- Turning part of a release valve: shut, it holds a loaded ram; turned 60° by hand, it joins pressure and return.
- Datum: its own upright axis, z = 0 at the middle of the valve block.
- Block: 10 mm honed bore from z = -26 to 22, then a 14 mm recess up to z = 26.
- Ports: two 3.8 mm holes on one side, at z = -4 (210 bar) and z = 7.5 (no pressure).
- Stop: a 3 mm pin at z = 25, reaching 10.5 mm from the axis, stands 45° from the ports when shut and 105° when open.
- Detent: a 4.5 mm sprung ball at z = -20, opposite the ports, marks "shut".
- Lever: hub from z = 40.5 to 52.5, on a 2 mm spring washer, with a 6.1 mm square hole, held by an M6 nut. Shut, it points 123° from the ports, on the stop pin's side.
- Hand load: normally under 50 N; at worst 150 N at 51.5 mm, or 7.7 N m, against the stop.
- No oil may escape above or below.
- 3,000 a year, for outdoor tools.

No soft seal can cross the ports, so the fit itself shuts them. The land is hardened and ground to 9.99 mm, 0.01 mm under the bore. It is turned from 42CrMo4, which hardens well and also carries the lever's torque.

A slot, 4 mm wide and 4 mm deep, runs from z = -6.5 to 10 and covers both ports. Its section, about 14 mm², is larger than a port's 11 mm², so it doesn't throttle the return. At the surface the slot spans 47° and a port 45°. Turned 60° away, 14° remain between their edges: 1.2 mm of sealing land.

O-rings above and below the ports keep oil inside. A 13.5 mm collar rests in the recess and holds the stop pin; a clip below the block secures the spool.

The 6 mm square carries the lever's torque: 7,700 / (0.208 x 6³) = about 170 MPa, which this steel bears easily. A dimple takes the detent's ball.

CAD program (FreeCAD, mm):

```python
"""Valve spool. Ground rotary spool; its slot joins the two ports when the lever is turned. The lever points along +x."""

import FreeCAD as App
import Part
from FreeCAD import Vector
from math import cos, radians, sin, tan

LAP_FIT = 0.005
PIN_FIT = 0.02  # off the reamed hole of a pressed pin
BLOCK_H = 52
SPOOL_D = 10
PRESSURE_Z = -4
TANK_Z = 7.5
SPOOL_RINGS = (-13.5, 17)
SLOT_W = 4
SLOT_FLOOR = 1
SQUARE = 6
SQUARE_D = 7.5
SQUARE_ROOT_R = 0.5
SPOOL_COLLAR_D = 13.5
COLLAR_TOP = 36
LEVER_Z = 46.5
LEVER_HUB_H = 12
LEVER_ANGLE = 147
LEVER_TURN = 60
STOP_PIN_D = 3
STOP_PIN_Z = BLOCK_H / 2 - 1
STOP_ANGLE = 225
STOP_SINK = 4
SPOOL_COLLAR, LEVER_SEAT, SLOT_ANGLE = BLOCK_H / 2 - STOP_SINK, LEVER_Z - LEVER_HUB_H / 2, 270 - LEVER_ANGLE + LEVER_TURN
HUB_WASHER_T = 2
DETENT_Z = -20
DIMPLE_D = 3.2
DIMPLE = 1.2
ORIGIN = Vector(0, 0, 0)
Z = Vector(0, 0, 1)


def turn(profile):
    """Revolves (radius, z) about Z."""
    points = [Vector(r, 0, z) for r, z in profile]
    return Part.Face(Part.makePolygon(points + points[:1])).revolve(ORIGIN, Z, 360)


def radial(angle):
    """The unit vector square to Z at an angle from +x."""
    return Vector(cos(radians(angle)), sin(radians(angle)), 0)


def drill(at, way, d, depth, angle=140):
    """A drilled hole with its point."""
    point = Part.makeCone(d / 2, 0, d / 2 / tan(radians(angle / 2)), at + way * depth, way)
    return Part.makeCylinder(d / 2, depth, at, way).fuse(point)


def spool_body():
    """The spool as turned: grooves for the E-clip, the O-rings and the grinding wheel, then collar, lever seat and M6 stud."""
    r, collar, under, stud = SPOOL_D / 2 - LAP_FIT, SPOOL_COLLAR_D / 2, -BLOCK_H / 2 - 0.1, LEVER_SEAT + LEVER_HUB_H - 1
    seat = LEVER_SEAT - HUB_WASHER_T
    body = turn([(0, under - 3), (r - 0.5, under - 3), (r, under - 2), (r, SPOOL_COLLAR), (collar, SPOOL_COLLAR), (collar, COLLAR_TOP - 0.5),
                 (collar - 0.5, COLLAR_TOP), (5.5, COLLAR_TOP), (5.5, seat), (SQUARE_D / 2, seat), (SQUARE_D / 2, stud), (3, stud), (3, stud + 7.9),
                 (2.3, stud + 8.6), (0, stud + 8.6)])
    for root, top, width in ((4, under, 1.05), *((3.8, z + 1, 2) for z in SPOOL_RINGS), (r - 0.25, SPOOL_COLLAR, 1), (2.3, stud + 2, 2)):
        body = body.cut(turn([(root, top - width), (collar, top - width), (collar, top), (root, top)]))
    return body.removeSplitter()


def square_flat():
    """One of the four of the lever's square."""
    x, y, z, r = SQUARE / 2, -SQUARE_D, LEVER_SEAT, SQUARE_ROOT_R
    top = LEVER_SEAT + LEVER_HUB_H
    bend = r * (1 - cos(radians(45)))
    root = Part.Arc(Vector(x, y, z + r), Vector(x + bend, y, z + bend), Vector(x + r, y, z)).toShape()
    sides = Part.makePolygon([Vector(x + r, y, z), Vector(SQUARE_D, y, z), Vector(SQUARE_D, y, top), Vector(x, y, top), Vector(x, y, z + r)])
    return Part.Face(Part.Wire([root] + sides.Edges)).extrude(Vector(0, 2 * SQUARE_D, 0))


def port_slot():
    """The slot along Z, open towards +x, with a rounded floor."""
    x, r = SLOT_FLOOR, SLOT_W / 2
    low, high = PRESSURE_Z - 0.5, TANK_Z + 0.5
    edges = [
        Part.Arc(Vector(x, -r, low), Vector(x, 0, low - r), Vector(x, r, low)).toShape(),
        Part.LineSegment(Vector(x, r, low), Vector(x, r, high)).toShape(),
        Part.Arc(Vector(x, r, high), Vector(x, 0, high + r), Vector(x, -r, high)).toShape(),
        Part.LineSegment(Vector(x, -r, high), Vector(x, -r, low)).toShape(),
    ]
    body = Part.Face(Part.Wire(edges)).extrude(Vector(SPOOL_D / 2, 0, 0))
    floor = [e for e in body.Edges if abs(e.CenterOfMass.x - SLOT_FLOOR) < 1e-4]
    return body.makeFillet(SLOT_W / 2 - 0.05, floor)


side = radial(STOP_ANGLE - LEVER_ANGLE)
mouth = side * (SPOOL_COLLAR_D / 2 + 1) + Vector(0, 0, STOP_PIN_Z)
dimple_side = radial(90 - LEVER_ANGLE)
dimple_place = dimple_side * (SPOOL_D / 2) + Vector(0, 0, DETENT_Z)

spool = spool_body()
flat = square_flat()
for angle in (0, 90, 180, 270):
    spool = spool.cut(flat.rotated(ORIGIN, Z, angle))
spool = spool.cut(port_slot().rotated(ORIGIN, Z, SLOT_ANGLE))
spool = spool.cut(Part.makeCylinder((STOP_PIN_D - PIN_FIT) / 2, SPOOL_COLLAR_D + 2, mouth, side * -1))
spool = spool.cut(drill(dimple_place, dimple_side * -1, DIMPLE_D, DIMPLE, 118))  # takes the detent's ball when the valve is shut

result = spool.removeSplitter()
Part.show(result)
```
